Design the pressure box for the filter unit in a clean cabinet's left wall: three fans blow into it, and the air leaves through the filter into the clean room. Datum is the middle of the wall opening, on the inner faces of two frame rails; x runs along the wall toward the cabinet's front, z up. The rails are 400 mm apart and the skin's lips 946 mm. The outer panel's inside lies 131.5 mm outward; a 7 mm hollow seal in between is squeezed by a fifth.

Filter: body 938 x 392 mm, 50 mm deep behind a 984 x 460 mm flange. Its gasket runs on 964 x 418 mm; its M5 screws enter the rails at x 0 and ±432, z ±220.

Fans: 220 V, 220 mm square, 68 mm deep, 130 mm inlet, M4 threads on a 196 mm square.

A 7 mm cable, with an earth core for the box, arrives at the rear end. Nothing may flake into Class 100 air. Yearly need: 60.

No air may pass round the filter, and the wall leaves little depth. I fold the box from 1.5 mm aluminium 5052-H32, laser cut and anodised, so there is no paint to flake into the air.

It measures 944 x 398 mm, 1 mm clear of the lips and rails on each side. Its back lies 126 mm out, which leaves 5.5 mm for the 7 mm seal. That depth holds the 1.5 mm wall, the 68 mm fans, an 8 mm gap and the 48.5 mm of filter that reach past the rails' faces.

A flange of 984 x 460 mm turns outward all round. It lies between filter and rails, so the same six screws hold both, and the gasket seals on it 10 mm outside the walls. The folded corners leave seams of about 0.3 mm, and their bend reliefs open holes about 3 mm square at the back and 5.5 mm square at the rim. All must be caulked, and flush where the gasket crosses the rim's seams.

The three 130 mm inlets stand 300 mm apart, with 80 mm between fans. A 12 mm hole in the rear end takes the cable's grommet. The fans run on 220 V and anodising insulates, so without an earth point a fault could leave the box live. A 4.5 mm hole, 30 mm above the grommet's, therefore takes an M4 earth screw and nut. Round it a patch 12 mm across is masked from the anodising on the inside, where the lug of the cable's earth core lies. The screw's head is caulked on the outside, since air that leaks there would miss the filter.

The part in CadQuery (millimetres):

```python
"""Left fan box."""

import cadquery as cq

FRAME_REAR = 855
SHEET = 1.5
LIP = 26
CORNER_GAP, BEND_RELIEF = 0.25, 1  # at the corners of a folded box
PORT_BAY, REAR_LEG = 238, 95  # with FRAME_REAR they give 998 between the skin's corners, whose lips take 26 at each end
LEFT_BAY = (FRAME_REAR - REAR_LEG + PORT_BAY) / 2
FILTER_H = 398
FILTER_SCREW_Z = 220
FAN_BOX_DEPTH = 126
FILTER_RIM = 20
FILTER_EDGE = FILTER_SCREW_Z + 10
FAN_PITCH, FAN_INLET, FAN_SCREWS, FAN_BOX_INLET = 300, 130, 196, (-70, -140)
SEAM = 0.3
BOX_GROMMET = 12
BOX_EARTH = (-70, -110)  # 30 above the grommet
CLEARANCE = {2: 2.4, 3: 3.4, 4: 4.5, 5: 5.5, 6: 6.6, 8: 9}


def fold(plane, wall, edge, reach, middle):
    """A box's floor with two opposite walls and their rims, bent from one sheet. The inside radius is the sheet's thickness."""
    t, floor = SHEET, -FAN_BOX_DEPTH
    side = (
        cq.Workplane(plane)
        .moveTo(0, floor)
        .lineTo(wall - 2 * t, floor)
        .tangentArcPoint((wall, floor + 2 * t), relative=False)
        .lineTo(wall, -t)
        .tangentArcPoint((wall + t, 0), relative=False)
        .lineTo(edge, 0)
        .lineTo(edge, t)
        .lineTo(wall + t, t)
        .tangentArcPoint((wall - t, -t), relative=False)
        .lineTo(wall - t, floor + 2 * t)
        .tangentArcPoint((wall - 2 * t, floor + t), relative=False)
        .lineTo(0, floor + t)
        .close()
        .extrude(reach, both=True)
    )
    return side.mirror(middle, union=True)


bay = LEFT_BAY

half, high, flat = bay - LIP - 1, FILTER_H / 2, SHEET + BEND_RELIEF

# The bends end short of the corners; past a relief, the walls run on to a seam.
box = fold("ZY", high, FILTER_EDGE, half - 2 * SHEET, "XY").union(
    fold("XY", half, half + FILTER_RIM, high - 2 * SHEET, "YZ")
)
past_bend = 2 * SHEET + BEND_RELIEF
wall_depth = FAN_BOX_DEPTH - 2 * past_bend
corner = SHEET + CORNER_GAP
walls = cq.Workplane("XZ").workplane(offset=past_bend)
box = box.union(
    walls.rarray(1, 2 * high - SHEET, 1, 2).rect(2 * (half - corner), SHEET).extrude(wall_depth)
).union(
    walls.rarray(2 * half - SHEET, 1, 2, 1).rect(SHEET, 2 * (high - corner)).extrude(wall_depth)
)

# Rim for the filter
rim = cq.Workplane("XZ", origin=(0, SHEET, 0))
box = box.union(
    rim.rarray(1, FILTER_EDGE + high + flat, 1, 2)
    .rect(2 * (half + FILTER_RIM), FILTER_EDGE - high - flat)
    .extrude(SHEET)
).union(
    rim.rarray(2 * half + FILTER_RIM + flat, 1, 2, 1)
    .rect(FILTER_RIM - flat, 2 * (high + flat - SEAM))
    .extrude(SHEET)
)

# Fan inlets and their screws
fan_count = int(2 * bay // FAN_PITCH)
fan_places = [FAN_PITCH * (k - (fan_count - 1) / 2) for k in range(fan_count)]
fan_screws = [
    (x + u * FAN_SCREWS / 2, v * FAN_SCREWS / 2)
    for x in fan_places
    for u in (-1, 1)
    for v in (-1, 1)
]
box = box.cut(
    cq.Workplane("XZ")
    .pushPoints([(x, 0) for x in fan_places])
    .circle(FAN_INLET / 2)
    .extrude(2 * FAN_BOX_DEPTH)
).cut(
    cq.Workplane("XZ")
    .pushPoints(fan_screws)
    .circle(CLEARANCE[4] / 2)
    .extrude(2 * FAN_BOX_DEPTH)
)

# Filter screws
box = box.cut(
    cq.Workplane("XZ")
    .rarray(half - 40, 2 * FILTER_SCREW_Z, 3, 2)
    .circle(CLEARANCE[5] / 2)
    .extrude(2 * SHEET, both=True)
)

# Cable grommet
box = box.cut(
    cq.Workplane("YZ", origin=(-half, 0, 0))
    .moveTo(*FAN_BOX_INLET)
    .circle(BOX_GROMMET / 2)
    .extrude(2 * SHEET, both=True)
)

# Earth screw M4; a patch 12 across round it is masked from the anodising on the inside
box = box.cut(
    cq.Workplane("YZ", origin=(-half, 0, 0))
    .moveTo(*BOX_EARTH)
    .circle(CLEARANCE[4] / 2)
    .extrude(2 * SHEET, both=True)
)

result = box
```
